- A coloured skin over the foam roof of a toy quadcopter. It gives the craft its look and protects the beads from fingernails and upside-down landings.
- Yearly need: 100,000.
- Datum: craft's centre, z up from the floor, x toward the tail.
- Foam roof beneath, as x: crown height / half width at the belt (z = 52.5), where it is widest:
  - -78: 74 / 8.3
  - -60: 79 / 12.9
  - -40: 84 / 23.8
  - -20: 87 / 32.5
  - 0: 88 / 34.5
  - 20: 86 / 34
  - 40: 81.5 / 24
  - 60: 77 / 12.9
  - 80: 74 / 8.1, with a valley 2 deep
- The roof is rounded across and runs smoothly between these stations.
- Toward nose and tail its flanks follow the bores of the hull's four rotor rings, ovals of about 76 mm radius round x = ±84, y = ±84. They lean in by 3°.
- Total height of the craft: at most 100 mm.
- Every gram shortens the flight.

A skin that only covers foam needs no strength of its own, so it should be as thin as it can be made. PVC sheet of 0.35 mm weighs about 0.5 kg/m². A moulded ABS shell of 0.8 mm would weigh 0.8 kg/m².

The sheet is vacuum formed over the roof's own shape, set off by 0.1 mm for glue. The crown then ends at 88.5 mm.

It runs from x = -76 to 83 and nowhere below z = 60. The roof's sides lean in by at least 3°, so the sheet lifts straight off the tool. Along each side the lower edge arches up to about z = 75, which saves weight. A rounded notch, 8 mm wide, is cut into the tail edge. Trimming takes off the surplus sheet, and a router cuts the arches and the notch with the skin lying in a nest.

The part in CadQuery (millimetres):

```python
"""Canopy."""

import math
import cadquery as cq

RING_C = 84
RING_IN = 76
OVAL = 5
BELT_Z = 52.5
FOAM_DRAFT = 2
SETBACK = 0.4  # of the foam's flanks behind the rings' bores
FLANK_DRAFT = 3
FUSELAGE = [  # x, half width of the roof before the flanks narrow it, crown, fullness, depth of the valley, depth of the keel
    (-117, 20, 60.5, 3.5, 0, 4), (-107, 17, 64, 3, 0, 4.5), (-95, 14, 68.5, 2.6, 0, 6), (-78, 15, 74, 2.6, 0, 8), (-60, 19, 79, 2.4, 0, 15),
    (-40, 27, 84, 2.3, 0, 30), (-20, 32.5, 87, 2.3, 0, 34), (0, 34.5, 88, 2.3, 0, 34), (20, 34, 86, 2.3, 0, 34), (40, 31, 81.5, 2.4, 0, 30),
    (60, 25, 77, 2.6, 0, 15), (80, 20, 74, 3, 2, 8), (100, 20, 72, 3.5, 5, 5.5), (120, 26, 68, 4, 6.5, 4), (138, 38, 60.5, 5, 4, 4),
]
KEEL_FULLNESS = 3
CANOPY_T, GLUE = 0.35, 0.1
CANOPY_X, CANOPY_Z = (-76, 83), 60
CANOPY_ARCH, CANOPY_ARCH_R = [(CANOPY_X[0] - 4, 61), (-52, 75.5), (24, 73.5), (60, CANOPY_Z - 1)], 40  # its lower edge from the side
CANOPY_NOTCH_R, CANOPY_NOTCH_X = 4, 76


def lean(angle):
    return math.tan(math.radians(angle))


def fuselage_row(x):
    """The sizes at x, on smooth curves through the rows of FUSELAGE."""
    k = min(max(sum(r[0] <= x for r in FUSELAGE) - 1, 0), len(FUSELAGE) - 2)
    before, a, b, after = (FUSELAGE[min(max(i, 0), len(FUSELAGE) - 1)] for i in range(k - 1, k + 3))
    step = b[0] - a[0]
    t = (x - a[0]) / step
    rate = lambda p, q, i: (q[i] - p[i]) / (q[0] - p[0])
    return [(1 + 2 * t) * (1 - t) ** 2 * a[i] + t * t * (3 - 2 * t) * b[i] + step * t * (1 - t) * ((1 - t) * rate(before, b, i) - t * rate(a, after, i)) for i in range(1, 6)]


def spaced(fine):
    """Twenty-five points at even steps along the line through the fine ones."""
    run = [0]
    for a, b in zip(fine, fine[1:]):
        run.append(run[-1] + (b - a).Length)
    points = [fine[0]]
    for k in range(1, 24):
        s = run[-1] * k / 24
        i = sum(r <= s for r in run) - 1
        points.append(fine[i] + (fine[i + 1] - fine[i]) * ((s - run[i]) / (run[i + 1] - run[i])))
    return [*points, fine[-1]]


HALF_TURN = [(math.cos(k * math.pi / 400), math.sin(k * math.pi / 400) if k < 400 else 0) for k in range(401)]


def fuselage_points(x):
    """The section at x above the belt: a roof of the row's fullness, blended into two flanks that follow the rings' bores."""
    half, crown, n, valley, _ = fuselage_row(x)
    along = abs(x) - RING_C - OVAL
    bulge = -math.copysign(OVAL, along)
    radius = RING_IN + SETBACK + bulge
    reach = math.sqrt(radius ** 2 - min(abs(along), radius - 3) ** 2)
    flank, slope, high = RING_C + bulge - reach, lean(FLANK_DRAFT) * radius / reach, crown - BELT_Z
    fine = []
    for c, s in HALF_TURN:
        roof = ((abs(c) / half) ** n + (s / high) ** n) ** (1 / n)
        r = (roof ** 16 + ((abs(c) + slope * s) / flank) ** 16) ** (-1 / 16)
        dip = max(valley, 0) * math.exp(-(1.7 * r * c / flank) ** 4)
        fine.append(cq.Vector(x, r * c, BELT_Z + r * s * (1 - dip / high)))
    return spaced(fine)


def keel_points(x, half):
    """The section at x below the belt."""
    deep, power = fuselage_row(x)[-1], 2 / KEEL_FULLNESS
    fine = []
    for c, s in HALF_TURN:
        drop = deep * s ** power
        fine.append(cq.Vector(x, -math.copysign(abs(c) ** power, c) * (half - drop * lean(FOAM_DRAFT)), BELT_Z - drop))
    return spaced(fine)


def fuselage_section(x, proud):
    """The section's outline, standing proud of the foam by so much."""
    here, ahead, behind = (fuselage_points(x + dx) for dx in (0, -1, 1))
    roof = []
    for k, p in enumerate(here):
        normal = (here[min(k + 1, 24)] - here[max(k - 1, 0)]).cross(behind[k] - ahead[k]).normalized()
        out = cq.Vector(0, normal.y, normal.z if 0 < k < 24 else 0)
        roof.append(p + out * (proud / out.Length ** 2))
    return cq.Wire.assembleEdges([cq.Edge.makeSpline(points, parameters=list(range(25))) for points in (roof, keel_points(x, roof[0].y))])


def fuselage(proud=0.0):
    first, last = FUSELAGE[0][0], FUSELAGE[-1][0]
    sections = [fuselage_section(first + (last - first) * k / 40, proud) for k in range(41)]
    return cq.Workplane(obj=cq.Solid.makeLoft(sections))


def canopy_arch():
    """All that lies below the canopy's lower edge."""
    nose, tail = CANOPY_ARCH[0], CANOPY_ARCH[-1]
    return (
        cq.Workplane("XZ", origin=(0, RING_C, 0))
        .polyline([*CANOPY_ARCH, (nose[0], tail[1])])
        .close()
        .extrude(2 * RING_C)
        .edges("|Y")
        .filter(lambda e: e.Center().z > nose[1] + 1)
        .fillet(CANOPY_ARCH_R)
    )


def make_canopy():
    room = cq.Workplane("XY", origin=(CANOPY_X[0], 0, CANOPY_Z)).box(
        CANOPY_X[1] - CANOPY_X[0], RING_C, 40, centered=(False, True, False)
    )
    notch = (
        cq.Workplane("XY", origin=(CANOPY_NOTCH_X + 5, 0, CANOPY_Z))
        .slot2D(10 + 2 * CANOPY_NOTCH_R, 2 * CANOPY_NOTCH_R)
        .extrude(20)
    )
    return (
        fuselage(GLUE + CANOPY_T)
        .intersect(room)
        .cut(canopy_arch())
        .cut(fuselage(GLUE))
        .cut(notch)
    )


result = make_canopy()
```
